Each port of a patch panel needs an insulating block on its circuit board that holds eight upright metal blades while insulated wires of 22 to 26 AWG are punched into them with an LSA tool, at up to 100 N. The blades stand in a row at 3.81 mm pitch and 45 degrees to the wires; each is 0.4 mm thick and 4.8 mm wide, rests on shoulders 1.5 mm above the board and reaches 13 mm, and below the shoulders has a 1.3 mm wide barb and a solder tail. Ports are 17 mm apart and their wires run between the blocks; from the jack's face, the room runs from 18 to 53 mm back. Yearly need: 240,000.

The punch has to end on plastic, not on the blade's solder joint. So each wire slot has a floor 9.3 mm above the board that stops the tool. Three feet, 4.8 x 1.5 mm each, pass the force on; if one took all 100 N it would see 14 MPa. They also hold the body 0.3 mm off the solder.

The block is moulded in flame-retardant white polycarbonate, 32.8 x 6.2 x 15 mm, leaving 10.8 mm between blocks for the wires. Slots and blade grooves are all cored from above with half a degree of draft.

The 45 degree grooves are 0.1 mm larger than the blade at the floor, which keeps its tines from twisting. Holes 1.2 mm wide in the floor let the 1.3 mm barbs bite. At both ends of each slot, ribs 0.7 mm apart at the throat, and slightly less at the floor, squeeze the insulation, so a tug on the wire does not reach the blade. Their tops flare as a lead-in.

The part in CadQuery (millimetres):

```python
"""Terminal block. z = 0 is the board's top; y = 0 is the middle of the blade row, 35.5 mm behind the jack's face."""

from math import radians, tan
import cadquery as cq

DRAFT = 0.5
CORNER = 0.3
BLOCK_L = 32.8
BLOCK_W = 6.2
BLOCK_H = 15
BLOCK_FLOOR = 1.5
STAND_OFF = 0.3
WIRE_PITCH, WIRE_SLOT, WIRE_Z, RIB_T, RIB_GAP, LEAD_IN = 3.81, 1.5, 9.3, 0.5, 0.7, 0.7
BLADE_T = 0.4
BLADE_W = 4.8
BLADE_ANGLE = 45
BLADE_PLAY = 0.1
BARB_HOLE = 1.2


def row(count, pitch):
    return [(i - (count - 1) / 2) * pitch for i in range(count)]


WIRE_Y = row(8, WIRE_PITCH)
UP = (True, True, False)


def symmetric(flank, x=0):
    """The points of a polygon about x, from the points of its right flank."""
    return [(x + u, v) for u, v in flank] + [(x - u, v) for u, v in reversed(flank)]


def at_wires(tool):
    """A copy of the tool at each wire."""
    return (
        cq.Workplane("XY")
        .pushPoints([(0, y) for y in WIRE_Y])
        .eachpoint(lambda loc: tool.val().moved(loc))
    )


play = BLADE_PLAY + 2 * (BLOCK_H - BLOCK_FLOOR) * tan(radians(DRAFT))  # at the top of a groove
block = (
    cq.Workplane("XY", origin=(0, 0, STAND_OFF))
    .sketch()
    .rect(BLOCK_W, BLOCK_L)
    .vertices()
    .fillet(3 * CORNER)
    .finalize()
    .extrude(BLOCK_H - STAND_OFF, taper=DRAFT)
)

# three feet keep it off the solder
feet = (
    cq.Workplane("XY")
    .pushPoints([(0, y) for y in row(3, 4 * WIRE_PITCH)])
    .rect(BLADE_W, BLOCK_FLOOR)
    .extrude(STAND_OFF)
)
block = block.union(feet)

# slanted grooves, which keep the tines from twisting; wire slots, whose floors stop the punch-down tool
for length, width, angle, floor in ((BLADE_W + play, BLADE_T + play, BLADE_ANGLE, BLOCK_FLOOR),
                                    (BLOCK_W - 2 * RIB_T, WIRE_SLOT, 0, WIRE_Z)):
    groove = (
        cq.Workplane("XY")
        .rect(length, width)
        .extrude(BLOCK_H - floor, taper=DRAFT)
        .rotate((0, 0, 0), (1, 0, 0), 180)
        .rotate((0, 0, 0), (0, 0, 1), angle)
        .translate((0, 0, BLOCK_H))
    )
    block = block.cut(at_wires(groove))

barb_hole = (
    cq.Workplane("XY")
    .box(BARB_HOLE, BLADE_T, BLOCK_FLOOR, centered=UP)
    .rotate((0, 0, 0), (0, 0, 1), BLADE_ANGLE)
)
block = block.cut(at_wires(barb_hole))

# at both ends of a slot, thin ribs with a lead-in grip the insulation
half, throat = RIB_GAP / 2, BLOCK_H - 2 * LEAD_IN
flank = [(half - (throat - WIRE_Z) * tan(radians(DRAFT)), WIRE_Z), (half, throat), (half + LEAD_IN, BLOCK_H)]
gaps = cq.Workplane("YZ")
for y in WIRE_Y:
    gaps = gaps.polyline(symmetric(flank, y)).close()
block = block.cut(gaps.extrude(BLOCK_W, both=True))

result = block
```
